Please design the floor of a small underwater vehicle's open frame. It ties the two bulkheads and two side plates together and carries the ballast. 500 a year, fresh and salt water.

Datum is the middle of the vehicle, x aft, y to starboard. Bulkhead inner faces are at x = ±133.5. Side plates are 3 mm thick with inner faces at y = ±107, held together by M5 cross rods; each has two slots 3.4 high, from 118.8 to 136.7 mm fore and aft of the middle. Corner brackets take M3 screws at (±122, ±99).

Ballast bars of 0.22 kg, 92 x 25 x 12 mm, hang below on M5 bolts: two lengthwise at y = ±13, bolts at x = -82 and -26, and one across at x = -120.5, bolts at y = ±28. Trim weights need M5 bolts at (±120.5, ±72) and (120.5, 0).

Vertical thrusters with 42 mm ducts stand at (-11.5, ±85.5). Keep their jets free, and let water through the floor.

The three bars weigh 0.66 kg together, so the floor needs little strength but must live in salt water. Acetal sheet, 3 mm thick, doesn't corrode and fits the 3.4 mm slots with 0.2 mm play each way. It is a flat outline with holes, so it is laser-cut without a tool.

The ends run the full 214 mm between the side plates, with tabs 3 mm longer on each side that fill the plates' thickness. Between x = -96 and 96 the plate narrows to 102 mm. The duct's inner edge is 64.5 mm from the centreline, so the jet passes 13.5 mm clear of the waist. The inner corners have a 22 mm radius, so no sharp notch starts a crack where the wide ends begin.

Ballast and trim bolts get 5.5 or 6 mm holes, and bracket screws 3.4 mm. Rows of 6 mm holes drain the floor; those at the ends, 28 mm apart, also take the cross bar's bolts and the stern trim bolt. The cross bar shuts all three holes at the bow, and the lengthwise bars leave only a 1 mm gap under two more on the centreline; there the water runs off over the plate's edges.

The part in OpenSCAD (millimetres):

```openscad
// Bottom plate.

$fn = 96;

// clearance holes by screw size
CLEAR_3 = 3.4;
CLEAR_5 = 5.5;
SHEET = 3;
HALF_INSIDE = 107;
HALF_OUTSIDE = HALF_INSIDE + SHEET;
BULKHEAD_X = 133.5;
BOTTOM_TAB_X = 119;
BOTTOM_WAIST = 51;
BOTTOM_BAY_X = 96;
BAY_RADIUS = 22;
DRAIN_D = 6;
DRAIN_PITCH = [56, 28];
BRACKET_HOLE = 11.5;
BRACKET_Y = 99;
END_HOLES_X = 120.5;
BALLAST_PITCH = DRAIN_PITCH[0];
KEEL_X = -54;
KEEL_Y = 13;
TRIM_Y = 72;
eps = 0.01;

// Copies of the children on a grid centred on the origin.
module grid(pitch, nx, ny) {
    for (i = [0 : nx - 1], j = [0 : ny - 1])
        translate([(i - (nx - 1) / 2) * pitch[0], (j - (ny - 1) / 2) * pitch[1]])
            children();
}

// The opening at the +y side: a bay with rounded inner corners, and the step between the tabs.
module bay() {
    hull() {
        for (side = [-1, 1])
            translate([side * (BOTTOM_BAY_X - BAY_RADIUS), BOTTOM_WAIST + BAY_RADIUS])
                circle(BAY_RADIUS);
        translate([-BOTTOM_BAY_X, HALF_INSIDE])
            square([2 * BOTTOM_BAY_X, SHEET + eps]);
    }
    translate([-BOTTOM_TAB_X, HALF_INSIDE])
        square([2 * BOTTOM_TAB_X, SHEET + eps]);
}

module outline() {
    difference() {
        square([2 * BULKHEAD_X, 2 * HALF_OUTSIDE], center = true);
        bay();
        mirror([0, 1]) bay();
    }
}

linear_extrude(SHEET)
    difference() {
        outline();
        grid(DRAIN_PITCH, 4, 3)
            circle(d = DRAIN_D);
        grid([2 * (BULKHEAD_X - BRACKET_HOLE), 2 * BRACKET_Y], 2, 2)
            circle(d = CLEAR_3);
        grid([2 * END_HOLES_X, DRAIN_PITCH[1]], 2, 3)
            circle(d = DRAIN_D);
        grid([2 * END_HOLES_X, 2 * TRIM_Y], 2, 2)
            circle(d = CLEAR_5);
        translate([KEEL_X, 0])
            grid([BALLAST_PITCH, 2 * KEEL_Y], 2, 2)
                circle(d = CLEAR_5);
    }
```
